This glossy outer shell covers a 90 g talking companion on a car dashboard, in sun and at -20 to 70 °C; 20,000 are needed a year. From the middle of its lower edge (y rearward, z up) it must take a display at y -18.5, z 30, leaning back 5°, with glass 43 x 35.8 x 0.8 mm, corners R10, on 0.2 mm tape, and a panel 39.2 x 31.8 mm behind; a microphone duct at the front, z 8, whose soft boot presses on the shell at y -19.2, leaning back 12°; a USB-C mouth at y 30.6, z 7.6, for plug grips of 12.35 x 6.5 mm; and a rear speaker, 20 mm across, at z 26, in a bulkhead whose front face stands at y 19.1 at z 12.5 and leans back 0.6°, with a foam gasket pressed against the shell. Keys of 6 x 3.5 (left, -x) and 4 x 2.3 mm lie at y -4.5, z 6.8, each hung from a slotted anchor at x ±25.5 to ±26.6, z 21.5 to 25.1. The base plate meets it 3.5 mm up at (±16.5, -21) and (±15.5, 20.1), with 2 mm thread-forming screws that reach 4.7 mm into it. The chassis enters from below.

The chassis enters from below, so the shell can be one piece with its core drawn downward. Four slides form the face, the rear and the two key openings; 20,000 a year carries that mould. The rear bosses end at z 16.3 with open room above them, which would lock the core; the face slide must reach back through the window to form that room, and be drawn before the core. PC-ABS stands the heat better than ABS, and a polished cavity gives the gloss. The grade must be UV-stabilised, or the sun fades and dulls it.

Walls are about 2.1 mm. The glass has 0.2 mm of gap a side in its seat, on a ledge round a 40.2 x 33 mm window that the panel passes. Screws form their threads in cored bosses with 1.6 mm pilots. The rear bosses are tubes that stand off the wall on two 1.1 mm ribs each, so no thick lump sinks the gloss behind them.

The USB socket reaches past the wall's inner face, so a channel open at the foot lets the shell slide down over it. The grip recess is 13 x 7 mm. Two upright ribs, 1.2 mm thick, pass through the keys' anchors and are spread over them with a hot tip.

The model, in CadQuery:

```python
"""Dome."""

import math
import cadquery as cq

PAD_D = 58
SKIN = [
    [(0, -31.5, 0), (0, -31.4, 1.1), (0, -31.2, 2.3), (0, -30.9, 3.7), (0, -30.5, 5.2), (0, -30, 6.5)],  # chin
    [(23.3, -23.3, 0), (22.9, -23.5, 3.3), (23.1, -22.9, 7.1), (23.3, -22.7, 11.6), (21.9, -23.5, 14.3), (20.7, -23.3, 15.2)],  # cheek
    [(31.5, 0, 0), (31.2, -1.3, 8.5), (31, -5.4, 16.1), (27.8, -12.3, 25.9), (25.3, -19.8, 36.1), (23.4, -19.9, 35.8)],  # flank
    [(22.6, 23, 0), (22.7, 20.9, 24.8), (25.1, 13.3, 42.9), (25.9, -2.1, 45.9), (19.9, -19.1, 48.3), (17.9, -19.2, 46.5)],  # temple
    [(0, 32.5, 0), (0, 30.9, 35), (0, 27.4, 55.3), (0, 6.2, 57.5), (0, -19.4, 55.1), (0, -19.8, 52.3)],  # spine
]
ROOM = [  # the same ribs a wall of 2.1 further in, ending on the back of the face wall
    [(0, -29.5, 0), (0, -28.5, 4.6), (0, -28.2, 6.2), (0, -28.5, 5), (0, -25.7, 5.6), (0, -18, 10.8)],
    [(21.9, -21.9, 0), (21.3, -21.6, 4.5), (21.6, -22.1, 9.4), (18.1, -23.1, 12.4), (20.2, -23.9, 10.7), (19.6, -17.7, 13.7)],
    [(29.5, 0, 0), (28.9, -3.1, 9), (28.3, -7.6, 17.7), (25.5, -11.3, 26.2), (24.9, -13.1, 32.2), (23.6, -15.9, 34.4)],
    [(21.2, 21.6, 0), (23.1, 17, 21.5), (23.4, 12.8, 37.2), (21.5, 3.4, 45), (19.2, -6.8, 47.4), (15.6, -14.7, 47.8)],
    [(0, 30.5, 0), (0, 28.8, 30.1), (0, 26.5, 48.1), (0, 12.1, 52.8), (0, -4.1, 53.6), (0, -14.4, 52.1)],
]
RING_POINTS = 64
FOOT_R = 0.6  # round of the lower edge
FOOT_ROUND = [(1.5 * FOOT_R, -0.15), (0, 0.05), (-0.1, 2 * FOOT_R)]  # its Bezier line: inward, up
RIM_ROLL = 0.6  # how far the rim rolls over before it falls into the dish
DISH_IN, DISH_DOWN = 0.15, 0.3  # the dish is hollow: it falls steeply first, by these shares of its width and depth
DRAFT = 1
RIB_DRAFT = 0.6
FACE_Z, FACE_Y, FACE_LEAN = 30, -18.5, 5
FACE = cq.Plane(cq.Location((0, FACE_Y, FACE_Z), (90 - FACE_LEAN, 0, 0)))
GLASS_W, GLASS_H, GLASS_R, GLASS_T = 43, 35.8, 10, 0.8
GLASS_GAP = 0.2  # takes the seat's scatter and its shrinking at -20 C
DISH_UNDER = 0.15  # the dish runs on under the glass's edge, where the seat cuts it off
TAPE_T, LEDGE_W, FACE_WALL = 0.2, 1.4, 2.2
BOARD_Z = 5
BOARD_T = 1
BOARD_TOP = BOARD_Z + BOARD_T
USB_H = 3.26
USB_Z = BOARD_TOP + USB_H / 2
PORT_W, PORT_H, PORT_FLOOR = 9.5, 3.9, 30.75
GRIP_W, GRIP_H, GRIP_R = 13, 7, 1
KEY_Y, KEY_Z = -4.5, 6.8
LEFT_KEY = dict(side=-1, wide=6, high=3.5, tip=31.5)
RIGHT_KEY = dict(side=1, wide=4, high=2.3, tip=31.6)
KEY_SEAT, KEY_FLOAT, KEY_PLAY = 27.9, 0.3, 0.15  # the float is room for the key's flange to be held outward by the switch behind it
FLANGE_W = 8.6
FLANGE_H = 5.2
FLANGE_T = 2.1
ARM_W, ARM_T, ARM_PITCH, ARM_ROOT, ANCHOR_H, YOKE_H = 1.2, 1.1, 4.4, 14.7, 3.6, 1.4  # root: above the key's middle
STAKE_T, STAKE_OUT, STAKE_PLAY, STAKE_HEAD_W = 1.2, 1.3, 0.05, 3
KEY_BACK = KEY_SEAT - KEY_FLOAT - FLANGE_T
ANCHOR_X, STAKE_Z = KEY_BACK + ARM_T, KEY_Z + ARM_ROOT + YOKE_H + STAKE_PLAY
MIC_HOLE_D, MIC_HOLE_Z = 2, 8
MIC_SEAT_Y, MIC_SEAT_LEAN, MIC_SEAT_W = -19.2, 12, 5.2
BOSS_D, BOSS_Z, BOSS_TOP_Z, TIE_T, PILOT_D = 4, 3.5, 16.3, 1.1, 1.6
FRONT_BOSSES, REAR_BOSSES = ([(side * x, y) for side in (-1, 1)] for x, y in ((16.5, -21), (15.5, 20.1)))
BOSS_TOP = cq.Plane(cq.Location((0, REAR_BOSSES[0][1] - BOSS_D / 2, BOSS_TOP_Z), (DRAFT, 0, 0)))  # the rear bosses end here, clear of the wall
PILOT_DEPTH, FRONT_PILOT_DEPTH = 5.4, 7.3
TRAY_Z = 11
TRAY_T = 1.5
RIB_T = 1
TRAY_TOP = TRAY_Z + TRAY_T
SPEAKER_D = 20
SPEAKER_RIM_H = 0.5
SPEAKER_Y, SPEAKER_Z = 21.8, 26
SPEAKER_SEAT = SPEAKER_Y - 2 * SPEAKER_RIM_H
HORN_Y = 25.2
GRILLE_SLOTS, GRILLE_SLOT_W, GRILLE_PITCH = (9, 14, 15.5, 14, 9), 1.5, 3.1
BULKHEAD_Y = SPEAKER_SEAT - TRAY_T - 0.2  # its front face
STAY_X, STAY_T, STAY_Z, STAY_OVER, STAY_PLAY = 6, 1, 32, 37.6, 0.05  # ribs in the crown that take the gasket's push off the bulkhead


def bezier(points, t):
    n = len(points) - 1
    return sum((cq.Vector(p) * (math.comb(n, k) * t**k * (1 - t) ** (n - k)) for k, p in enumerate(points)), cq.Vector())


def girdle(five):
    """Points of the smooth closed line through one point of each rib and their mirror images, starting at the chin."""
    five = [cq.Vector(p) for p in five]
    eight = five + [cq.Vector(-p.x, p.y, p.z) for p in five[3:0:-1]]
    share = lambda a: (1 + 2 * (math.cos(a) + math.cos(2 * a) + math.cos(3 * a)) + math.cos(4 * a)) / 8
    return [sum((p * share(math.tau * (i / RING_POINTS - k / 8)) for k, p in enumerate(eight)), cq.Vector()) for i in range(RING_POINTS)]


def foot(inset, z):
    """The outline of the foot, moved in and up."""
    return girdle([cq.Vector(rib[0]) - cq.Vector(rib[0]).normalized() * inset + cq.Vector(0, 0, z) for rib in SKIN])


def girdles(ribs, count=40):
    return [girdle([bezier(rib, k / count) for rib in ribs]) for k in range(count + 1)]


def crest():
    return girdle([rib[-1] for rib in SKIN])


def dish_girdles(count=14):
    """From the crest over the rim's roll and down to the glass."""
    straight_x, straight_y, runs = GLASS_W / 2 - GLASS_R, GLASS_H / 2 - GLASS_R, []
    for top, before in zip(crest(), girdle([rib[-2] for rib in SKIN])):
        seen = cq.Vector(top.x, (top.z - FACE_Z) / math.cos(math.radians(FACE_LEAN)), 0)
        corner = cq.Vector(max(-straight_x, min(straight_x, seen.x)), max(-straight_y, min(straight_y, seen.y)), 0)
        edge = corner + (seen - corner).normalized() * (GLASS_R - DISH_UNDER)
        land = FACE.toWorldCoords((edge.x, edge.y, -2 * DISH_UNDER))
        gap = (seen - corner).Length - GLASS_R
        roll = top + (top - before).normalized() * (RIM_ROLL * math.tanh(0.6 * gap / RIM_ROLL))
        fall = land - roll
        runs.append([top, roll, roll + cq.Vector(fall.x * DISH_IN, fall.y * DISH_DOWN, fall.z * DISH_IN), land])
    return [[bezier(run, k / count) for run in runs] for k in range(1, count + 1)]


def lofted(rows):
    """One smooth surface through the girdles, shut by a flat face at each end."""
    wall = cq.Face.makeSplineApprox([row + row[:1] for row in rows], tol=0.01, minDeg=3, maxDeg=5)
    ends = [edge for edge in wall.Edges() if (edge.startPoint() - edge.endPoint()).Length < 0.001]
    caps = [cq.Face.makeFromWires(cq.Wire.assembleEdges([edge])) for edge in ends]
    return cq.Workplane(obj=cq.Solid.makeSolid(cq.Shell.makeShell([wall, *caps])))


def skin():
    """The dome's outside, as one solid."""
    round_off = [foot(p.x, p.y) for p in (bezier(FOOT_ROUND, k / 10) for k in range(11))]
    outside = lofted(girdles(SKIN) + dish_girdles())
    # rounds the lower edge
    return outside.cut(cq.Workplane("XY").box(2 * PAD_D, 2 * PAD_D, 3 * FOOT_R).cut(lofted(round_off)))


def room():
    """The space inside the dome's wall."""
    back = cq.Workplane(FACE).workplane(offset=-FACE_WALL).plane
    return lofted(girdles([[*rib[:-1], cq.Vector(rib[-1]).projectToPlane(back)] for rib in ROOM]))


def rear(y, z):
    """A sketch plane that looks to the rear."""
    return cq.Plane(origin=(0, y, z), xDir=(-1, 0, 0), normal=(0, 1, 0))


def key_plane(side):
    """The plane of the seat on which a key's anchor lies, about the key's middle; it looks outward."""
    return cq.Plane(origin=(side * ANCHOR_X, KEY_Y, KEY_Z), xDir=(0, side, 0), normal=(side, 0, 0))


def mic_seat_y(z):
    return MIC_SEAT_Y + (z - MIC_HOLE_Z) * math.tan(math.radians(MIC_SEAT_LEAN))


def drafted_block(base, wide, deep, height):
    """A sharp-edged block on the base workplane that widens upward by the ribs' draft."""
    growth = 2 * height * math.tan(math.radians(RIB_DRAFT))
    return base.rect(wide, deep).workplane(offset=height).rect(wide + growth, deep + growth).loft(ruled=True)


def pilot(d, depth):
    """A cored hole with draft and a lead-in, d across halfway along the screw's grip."""
    radius = lambda z: d / 2 + (PILOT_DEPTH / 2 - z) * math.tan(math.radians(RIB_DRAFT))
    return (
        cq.Workplane("XZ")
        .polyline([(0, 0), (d / 2 + 0.3, 0), (radius(0.3), 0.3), (radius(depth), depth), (0, depth)])
        .close()
        .revolve(360, (0, 0, 0), (0, 1, 0))
    )


def rear_bosses():
    """Two tubes, cored right through, that stand off the wall on two thin ribs each."""
    tie_x = (BOSS_D - TIE_T - 0.1) / 2
    bosses = (
        cq.Workplane("XY", origin=(0, 0, BOSS_Z))
        .pushPoints(REAR_BOSSES)
        .circle(BOSS_D / 2)
        .extrude(BOSS_TOP_Z, taper=-RIB_DRAFT)
    )
    for x, y in REAR_BOSSES:
        for dx in (-tie_x, tie_x):
            base = cq.Workplane("XY", origin=(x + dx, y + BOSS_D, BOSS_Z + 0.5))
            bosses = bosses.union(drafted_block(base, TIE_T, 2 * BOSS_D, BOSS_TOP_Z))
    bosses = bosses.cut(cq.Workplane(BOSS_TOP).box(PAD_D, PAD_D, PAD_D, centered=(True, True, False)))
    for x, y in REAR_BOSSES:
        bosses = bosses.cut(pilot(PILOT_D, BOSS_TOP_Z).translate((x, y, BOSS_Z)))
    return bosses


def stays():
    """Two ribs that hang from the crown. Their ramps draw the speaker's bulkhead back as the dome comes down."""
    back = lambda z: BULKHEAD_Y - STAY_PLAY + (z - TRAY_TOP) * math.tan(math.radians(RIB_DRAFT))
    top = STAY_Z + 20
    left, right = (
        drafted_block(cq.Workplane("XY", origin=(x, SPEAKER_SEAT, STAY_Z)), STAY_T, SPEAKER_D, top - STAY_Z)
        for x in (-STAY_X, STAY_X)
    )
    side_view = (
        cq.Workplane("YZ")
        .polyline([(back(STAY_Z) - 2.2, STAY_Z), (back(STAY_Z) - 1, STAY_Z), (back(STAY_Z + 2), STAY_Z + 2), (back(STAY_OVER), STAY_OVER),
                   (HORN_Y, STAY_OVER), (HORN_Y, top), (back(STAY_Z) - 7.5, top)])
        .close()
        .extrude(2 * STAY_X, both=True)
    )
    return left.union(right).intersect(side_view)


def dome_hollow():
    """The room less its bosses, ribs and seats, with the pilot holes and the channel that the USB socket rides up."""
    hollow = room()
    for x, y in FRONT_BOSSES:
        boss = cq.Workplane("XY", origin=(x, y, BOSS_Z)).circle(BOSS_D / 2).extrude(10, taper=-RIB_DRAFT)
        outward = cq.Plane(origin=(x, y, BOSS_Z + 0.5), xDir=(x, y, 0), normal=(0, 0, 1))
        tie = drafted_block(cq.Workplane(outward).center(PILOT_D + BOSS_D / 2, 0), BOSS_D, RIB_T, 10)  # rib that ties the boss to the wall
        hollow = hollow.cut(boss).cut(tie).union(pilot(PILOT_D, FRONT_PILOT_DEPTH).translate((x, y, BOSS_Z)))
    for side in (-1, 1):  # seats for the key's flange and its anchor, and the rib that is staked over the anchor
        for x, z, wide in ((KEY_SEAT, KEY_Z - FLANGE_H / 2 - 0.3, FLANGE_W + 0.8), (ANCHOR_X, KEY_Z + ARM_ROOT, ARM_PITCH + ARM_W), (KEY_BACK - STAKE_OUT, STAKE_Z, STAKE_T)):
            base = cq.Workplane("XY", origin=(side * (x + 3.02), KEY_Y, z))
            hollow = hollow.cut(drafted_block(base, 6, wide, 20))
    hollow = hollow.cut(rear_bosses()).cut(stays())
    low, high = BOARD_TOP - 0.2, MIC_HOLE_Z + 4
    mic_seat = (  # seat for the microphone's boot
        cq.Workplane("YZ")
        .polyline([(-31, low), (mic_seat_y(low), low), (mic_seat_y(high), high), (-31, high)])
        .close()
        .extrude(MIC_SEAT_W / 2, both=True)
    )
    channel = (
        cq.Workplane("XY", origin=(0, PORT_FLOOR - 1.75, 0))
        .rect(PORT_W + 0.2, 4)
        .extrude(USB_Z + PORT_H / 2, taper=RIB_DRAFT)
        .faces(">Z")
        .edges("|Y")
        .fillet(PORT_H / 2 - 0.1)
    )
    return hollow.cut(mic_seat).union(channel)


def face_opening(depth, rise, width, height, radius, amount):
    """A rounded opening that starts at a depth behind the leaning face and draws straight forward."""
    plane = cq.Workplane(FACE).workplane(offset=-depth).center(0, rise).plane
    [outline] = cq.Sketch().rect(width, height).vertices().fillet(radius)
    return cq.Workplane(obj=cq.Solid.extrudeLinear(outline.moved(cq.Location(plane)), cq.Vector(0, -amount, 0)))


def face_openings():
    """Glass seat, the panel's window behind its ledge, and the microphone hole."""
    slant = (GLASS_T + TAPE_T) * math.tan(math.radians(FACE_LEAN))  # the seat draws forward, not square to the leaning glass
    seat = face_opening(GLASS_T + TAPE_T, slant / 2, GLASS_W + 2 * GLASS_GAP, GLASS_H + 2 * GLASS_GAP + slant, GLASS_R + GLASS_GAP, 4)
    window = face_opening(FACE_WALL + 0.3, 0, GLASS_W - 2 * LEDGE_W, GLASS_H - 2 * LEDGE_W, GLASS_R - LEDGE_W, FACE_WALL)
    mic_hole = cq.Solid.makeCone(
        MIC_HOLE_D / 2 - 0.08, MIC_HOLE_D / 2 + 0.04, 13, cq.Vector(0, MIC_SEAT_Y + 0.5, MIC_HOLE_Z), cq.Vector(0, -1, 0)
    )
    return seat.union(window).union(cq.Workplane(obj=mic_hole))


def rear_openings():
    """Room for the USB-C plug's grip, and the grille."""
    tools = (
        cq.Workplane(rear(PORT_FLOOR, USB_Z))
        .placeSketch(cq.Sketch().rect(GRIP_W, GRIP_H).vertices().fillet(GRIP_R))
        .extrude(3, taper=-3 * DRAFT)
    )
    for k, length in enumerate(GRILLE_SLOTS):
        z = SPEAKER_Z + (k - len(GRILLE_SLOTS) // 2) * GRILLE_PITCH
        tools = tools.union(cq.Workplane(rear(SPEAKER_Y + 1, z)).slot2D(length, GRILLE_SLOT_W).extrude(10))
    return tools


def key_opening(side, wide, high, tip):
    return (
        cq.Workplane(key_plane(side))
        .workplane(offset=KEY_SEAT - ANCHOR_X - 0.3)
        .slot2D(wide + 2 * KEY_PLAY, high + 2 * KEY_PLAY)
        .extrude(tip - KEY_SEAT + 1)
    )


def moulded_dome():
    return (
        skin()
        .cut(dome_hollow())
        .cut(face_openings())
        .cut(rear_openings())
        .cut(key_opening(**LEFT_KEY))
        .cut(key_opening(**RIGHT_KEY))
    )


def stake_head(side, thick):
    high = ANCHOR_H - YOKE_H
    return (
        cq.Workplane(key_plane(side))
        .workplane(offset=-ARM_T)
        .center(0, STAKE_Z - KEY_Z + high / 2)
        .rect(STAKE_HEAD_W, high)
        .extrude(-thick)
    )


dome = moulded_dome()
for side in (-1, 1):  # a hot tip spreads the lower end of each rib over the key's anchor
    dome = dome.cut(stake_head(side, 2 * STAKE_OUT)).union(stake_head(side, STAKE_OUT * STAKE_T / STAKE_HEAD_W))

result = dome
```
